This screw turns a stepper motor's steps into the fine travel that sets a spectrophotometer's wavelength. Distances run along its axis, from the outer face of the bearing farthest from the motor.

- Motor: 200 steps a turn, 0.18 N m. One step must move the nut 0.0025 mm.
- Nut: brass, M8 x 0.5, 25 mm long, travelling between fixed faces at 8 and 91 mm.
- Bearings: 5 mm bore, 5 mm wide, at 0 to 5 and 91 to 96 mm. Inner rings are 6.9 mm outside; outer rings start at 7.3 mm.
- Beyond each bearing, toward the motor, lies 3 mm of housing with a 9 mm hole.
- Coupling: 5 mm bore, starting at 100 mm, with a set screw at 103 mm. The motor's shaft ends inside it, at 110.4 mm.
- Thrust: up to 8 N toward the motor; 180 N either way if the nut runs into a stop.
- With the motor off, the nut must stay where it is.
- 1,200 a year.

A step of 0.0025 mm at 200 steps a turn asks for a 0.5 mm lead. On an M8 thread that is a slope of 0.5 / (π x 7.7) = 0.02. Friction between steel and brass is several times that, so thrust cannot turn the screw back.

It is turned from 8 mm bar in 303 stainless steel, which threads cleanly and does not rust against the brass.

Both journals are 4.98 mm, to be bonded in the bearings. The motor's full torque puts only 16 x 180 / (π x 4.98³) = 7 MPa in the driven one, so the bearings set this size, not strength.

Between journals and thread are necks of 6.6 mm. They are thinner than the thread's core, so the threading tool runs out freely, and their shoulders touch only the bearings' inner rings. The motor-side journal is 16 mm long: 5 in the bearing, 3 through the housing, 1 of gap and 7 in the coupling.

CAD program (build123d, mm):

```python
"""Lead screw. M8 x 0.5 between journals for two 685 bearings; the longer one goes on into the coupling.

z runs toward the motor from the nut's first stop face, so the far bearing's outer face is at z = -8.
"""

from math import radians, sin
from build123d import *

ARM_R = 80
BALL_R = 4
THETA, THETA_RANGE = 20, (-1, 45)
NUT_L = 25
ANVIL_T = 1
NUT_X, NUT_MIN, NUT_MAX = (round(ANVIL_T + BALL_R + ARM_R * sin(radians(a)), 2) for a in (THETA, *THETA_RANGE))
THREAD_L = NUT_MAX + NUT_L - NUT_MIN
JOURNAL_L = 16
BLOCK_T = 8


def turned(*profile):
    """A solid of revolution about z from (radius, z) corners."""
    with BuildPart() as part:
        with BuildSketch(Plane.XZ):
            Polygon(*profile, align=None)
        revolve(axis=Axis.Z)
    return part.part


end = THREAD_L + JOURNAL_L

result = turned((0, -BLOCK_T), (2.2, -BLOCK_T), (2.49, 0.3 - BLOCK_T), (2.49, 5 - BLOCK_T), (3.3, 5 - BLOCK_T), (3.3, 0.5), (4, 1.2),
              (4, THREAD_L - 2.7), (3.3, THREAD_L - 2), (3.3, THREAD_L), (2.49, THREAD_L), (2.49, end - 0.3), (2.2, end), (0, end))
```
